- Holds the middle one of three screens on a moving simulator.
- Datum: middle of the screen's lower front edge; x across, y back, z up.
- Screen: 965 wide, 560 high, 55 deep, 6.5 kg, 70 W. Four M6 threads in its back at x ±100, z 180 and 380. Plugs at about x ±300.
- Two 40 mm square steel beams run across behind, at z 120 and 440, with their front faces at y 56. The part is welded to them.
- Behind the beams, two uprights cover x 130 to 170 on either side.
- The next screens begin 484 out on both sides, turned 28° toward the rider.
- A sheet-metal column, 930 wide at its top, ends at z -3.2 against the part's underside and is welded to it. Two small cleats that hold the column's top corners are welded there too.
- Shaking at 4 m/s²; edges within a rider's reach.
- 100 a year.

A 6.5 kg screen weighs 64 N, and 4 m/s² adds 26 N. Thin sheet carries that once the beams back it, so I use 1.2 mm DC01, laser-cut and bent, welded to the beams and the column, and powder coated.

The tray is a back with a ledge along the top and bottom. Each ledge stiffens the sheet, leaves 2 mm to the screen and stops 2 mm behind its front. The ends stay open because the next screens follow directly.

The openings fit between what stands behind. Two windows of 260 by 240 mm give access to the plugs and let heat out. They lie 20 mm clear of both beams and start at x 170, just outside the uprights. The four 6.6 mm screw holes are 37 mm clear of the beams, so a key reaches them from behind. The edges of the back and ledges are broken by grinding.

CAD program (CadQuery, mm):

```python
"""Centre tray."""

import cadquery as cq

SKIN = 1.2
SCREEN_W, SCREEN_H, SCREEN_D, VESA = 965, 560, 55, 200  # VESA MIS-F, 200 x 200, M6
VESA_HOLES = [(x * VESA / 2, SCREEN_H / 2 + z * VESA / 2) for x in (-1, 1) for z in (-1, 1)]
SCREEN_WINDOW_X = 300
SCREEN_ROOM = 2

lip = 2
inner_r, outer_r = SKIN, 2 * SKIN  # bend radii

x, y, low, top = SCREEN_W / 2, SCREEN_D + SKIN, -SKIN - SCREEN_ROOM, SCREEN_H + SKIN + SCREEN_ROOM

# folded channel, open towards -y
tray = (
    cq.Workplane("YZ")
    .moveTo(lip, low)
    .lineTo(y - outer_r, low)
    .tangentArcPoint((outer_r, outer_r))
    .lineTo(y, top - outer_r)
    .tangentArcPoint((-outer_r, outer_r))
    .lineTo(lip, top)
    .lineTo(lip, top - SKIN)
    .lineTo(y - outer_r, top - SKIN)
    .tangentArcPoint((inner_r, -inner_r))
    .lineTo(y - SKIN, low + outer_r)
    .tangentArcPoint((-inner_r, -inner_r))
    .lineTo(lip, low + SKIN)
    .close()
    .extrude(x, both=True)
)

rear = cq.Workplane("XZ", origin=(0, y, 0))  # x to the right, z up, extrudes into the tray
holes = rear.pushPoints(VESA_HOLES).circle(3.3).extrude(SKIN)
windows = (
    rear.pushPoints([(-SCREEN_WINDOW_X, SCREEN_H / 2), (SCREEN_WINDOW_X, SCREEN_H / 2)])
    .rect(260, 240)
    .extrude(SKIN)
    .edges("|Y")
    .fillet(20)
)  # plugs and cooling

result = tray.cut(holes).cut(windows)
```
